At the front end of a hollow drive shaft in a robot's forearm, this gear passes up to 8.4 Nm at 900 rpm, in both directions, to an equal-speed neighbour in the wrist. The shaft is 20 mm thick there, with a seat for a 4 × 4 × 10 mm key; counted forward from the face of the bearing behind, whose inner ring is 27 mm across, the neighbour's teeth (module 1, 40 of them, 10 mm wide) lie at 5 to 15 mm, on a fixed axis 40 mm away, and another gear begins at 19 mm. It runs in oil, play in the mesh shows at the tool, and 1,500 are wanted yearly.

Equal speed at 40 mm between axes means 40 teeth of module 1, like the mate's. At a pitch radius of 20 mm, 8.4 Nm is 420 N on the tooth. Over a 10 mm face that gives roughly 110 MPa at the root (Lewis factor 0.39), so the width is ample; the flanks need hardness to last.

The blank is turned from quenched and tempered 42CrMo4, hobbed, then nitrided 0.2 mm deep. No quench follows the hob, so the teeth keep their form. The bore is ground last, true to the pitch circle. Each tooth is thinned by 0.04 mm, because the axes are fixed and the mesh can't be set at assembly.

A hub 5 mm long brings the teeth level with the mate's. It is 26 mm across, so that it touches only the bearing's inner ring. The bore is 0.02 mm smaller than the shaft: the gear is warmed and pressed on, and the key carries the torque.

The model, in CadQuery:

```python
"""Outer shaft gear. z points forward from the rear face of the teeth; the bearing's face lies at z = -5."""

import math
import cadquery as cq


def polar(r, angle):
    return r * math.cos(math.radians(angle)), r * math.sin(math.radians(angle))


def pressed(d):
    """The bore of a keyed hub that is warmed to 120 C and pressed on a k5 shaft, with retaining compound."""
    return round(d + K5 - max(LIGHT_PRESS, d / 1000), 3)


KEYS = {20: (4, 4, 2.5)}  # DIN 6885: width, height, depth in the shaft; 20 takes a small key, for the hollow shaft's wall
EDGE = 0.4
LIGHT_PRESS = 0.012
K5 = 0.006
MODULE, TEETH, WIDTH = 1, 40, 10
BLANK_D = 42
HUB_D, HUB_LENGTH = 26, 5
SHAFT_D = 20


def half_tooth(module, teeth, r, backlash):
    """Half the angle that a 20 degree involute tooth spans at radius r."""
    pressure = math.radians(20)
    base = module * teeth / 2 * math.cos(pressure)
    at = math.acos(min(base / r, 1))
    return math.degrees((math.pi / 2 - backlash / module) / teeth + math.tan(pressure) - pressure - math.tan(at) + at)


def tooth_gaps(m, teeth, width):
    """All that the hob takes from a blank."""
    backlash = 0.04 * m  # what a tooth is thinned by
    pitch_r = m * teeth / 2
    root, tip = pitch_r - 1.25 * m, pitch_r + 1.1 * m
    low = max(pitch_r * math.cos(math.radians(20)), pitch_r - 0.95 * m)
    middle = (low + tip) / 2
    low_a, middle_a, tip_a = (half_tooth(m, teeth, r, backlash) for r in (low, middle, tip))
    foot, step = low_a + math.degrees(0.2 * m / root), 360 / teeth

    gaps = cq.Workplane("XY").circle(tip + m).moveTo(*polar(root, -foot))
    for k in range(teeth):
        a = k * step
        gaps = (
            gaps.lineTo(*polar(low, a - low_a))
            .threePointArc(polar(middle, a - middle_a), polar(tip, a - tip_a))
            .lineTo(*polar(tip, a + tip_a))
            .threePointArc(polar(middle, a + middle_a), polar(low, a + low_a))
            .lineTo(*polar(root, a + foot))
            .lineTo(*polar(root, a + step - foot))
        )
    return gaps.close().extrude(width)


def keyway_top(d):
    _, height, depth = KEYS[d]
    return d / 2 + height - depth + 0.2


blank = (
    cq.Workplane("XY")
    .circle(BLANK_D / 2)
    .extrude(WIDTH)
    .edges("%CIRCLE")
    .chamfer(EDGE)
    .faces("<Z")
    .workplane()
    .circle(HUB_D / 2)
    .extrude(HUB_LENGTH)
    .faces("<Z")
    .edges()
    .chamfer(EDGE)
    .faces("<Z")
    .workplane()
    .hole(pressed(SHAFT_D))
    .edges(cq.selectors.RadiusNthSelector(0))  # both ends of the bore
    .chamfer(EDGE)
)

keyway = cq.Workplane("XY", origin=(0, 0, -HUB_LENGTH)).box(
    keyway_top(SHAFT_D), KEYS[SHAFT_D][0], HUB_LENGTH + WIDTH, centered=(False, True, False)
)

result = blank.cut(keyway).cut(tooth_gaps(MODULE, TEETH, WIDTH))
```
